A mower's cutting disc hangs under a vertical engine shaft, and this part joins the two. Heights are from the disc's upper face, positive upward.

- Shaft: 25 mm, ending at 32. It has an 8 × 7 mm key, which reaches 30 mm down into this part from its top, and an M10 thread in its end.
- A belt pulley on the same shaft has its underside at 86. It must be clamped against a shoulder above it.
- The M10 × 50 bolt has a 6.4 mm head and a 32 × 8 mm washer. Its head must end above the disc's underside, at −5.
- Disc: 5 mm thick, 42.1 mm bore, four M8 bolts on a 64 mm circle from below.
- A cover with a 48 mm hole surrounds this part at 67 to 69.
- Torque 14.5 N·m at 3,000 rpm, with shocks from stones.
- 1,200 a year.

Everything here is concentric and turns at 3,000 rpm, so the hub is turned from C45 in one piece. It is 86 mm long above the disc, so a single bolt clamps hub and pulley together against the shaft's shoulder.

The body is 44 mm across and passes the cover with 2 mm all round. At the foot an 80 × 10 mm flange takes the four M8 threads. A 41.8 mm spigot, 4 mm long, centres the disc.

A 33 mm recess sinks the bolt. Its seat is at 10, so washer and head end at 10 − 14.4 = −4.4, just inside the disc.

The 25 mm bore has a broached 8 mm keyway. Torque puts 14.5 / 0.0125 = 1,160 N on the key. Over about 26 × 3 mm that is 15 MPa, which leaves a wide margin for stone strikes.

CAD program (FreeCAD, mm):

```python
"""Blade hub."""

import math
import FreeCAD as App
import Part
from FreeCAD import Vector

BREAK = 0.5  # lead-in chamfer of turned pieces
SHAFT_D = 25
KEY_W = 8
KEYWAY_TO = 15.8
PEDESTAL_TOP = 240
PULLEY_W = 22
PULLEY_DROP = 9
CARRIER_T = 5
CARRIER_Z = 118
CARRIER_CIRCLE = 64
SPIGOT_D = 42
SPIGOT_L = 4
RECESS = (33, 10)
BLADE_HUB_D, BLADE_FLANGE = 44, (80, 10)
PULLEY_Z = PEDESTAL_TOP - PULLEY_DROP - PULLEY_W
BLADE_HUB_L = PULLEY_Z - CARRIER_Z - CARRIER_T


def polar(r, angle, centre=(0, 0)):
    return centre[0] + r * math.cos(math.radians(angle)), centre[1] + r * math.sin(math.radians(angle))


def half_section(points):
    """The face of (radius, z) points that is revolved about z."""
    corners = [Vector(r, 0, z) for r, z in points]
    return Part.Face(Part.makePolygon(corners + corners[:1]))


def turned(points):
    """The solid of revolution of (radius, z) points."""
    return Part.makeSolid(half_section(points).revolve(Vector(0, 0, 0), Vector(0, 0, 1), 360))


def holes(d, depth, *spots):
    return [Part.makeCylinder(d / 2, depth, Vector(x, y, 0)) for x, y in spots]


CARRIER_BOLTS = [polar(CARRIER_CIRCLE / 2, a) for a in (45, 135, 225, 315)]


def keyed_bore(d, key, to, z0, z1):
    """An H7 bore with lead-ins and a DIN 6885 keyway toward +x."""
    r = d / 2
    bore = turned([(0, z0), (r + BREAK, z0), (r, z0 + BREAK), (r, z1 - BREAK), (r + BREAK, z1), (0, z1)])
    keyway = Part.makeBox(to, key, z1 - z0, Vector(0, -key / 2, z0))
    return bore.fuse(keyway).removeSplitter()


def blade_hub_profile():
    """(radius, z) from the spigot up to the pulley."""
    spigot, flange, t, body = SPIGOT_D / 2 - 0.1, BLADE_FLANGE[0] / 2, BLADE_FLANGE[1], BLADE_HUB_D / 2
    return [(spigot - BREAK, -SPIGOT_L), (spigot, BREAK - SPIGOT_L), (spigot, 0), (flange - BREAK, 0), (flange, BREAK), (flange, t - BREAK), (flange - BREAK, t), (body + 2, t), (body, t + 2), (body, BLADE_HUB_L - BREAK), (body - BREAK, BLADE_HUB_L)]


RECESS_PROFILE = [(RECESS[0] / 2 + BREAK, -SPIGOT_L), (RECESS[0] / 2, BREAK - SPIGOT_L), (RECESS[0] / 2, RECESS[1])]

hub = turned([(0, RECESS[1]), *RECESS_PROFILE[::-1], *blade_hub_profile(), (0, BLADE_HUB_L)])
hub = hub.cut(keyed_bore(SHAFT_D, KEY_W, KEYWAY_TO, RECESS[1], BLADE_HUB_L))
hub = hub.cut(holes(8, BLADE_FLANGE[1], *CARRIER_BOLTS))  # M8

result = hub.removeSplitter()
Part.show(result)
```
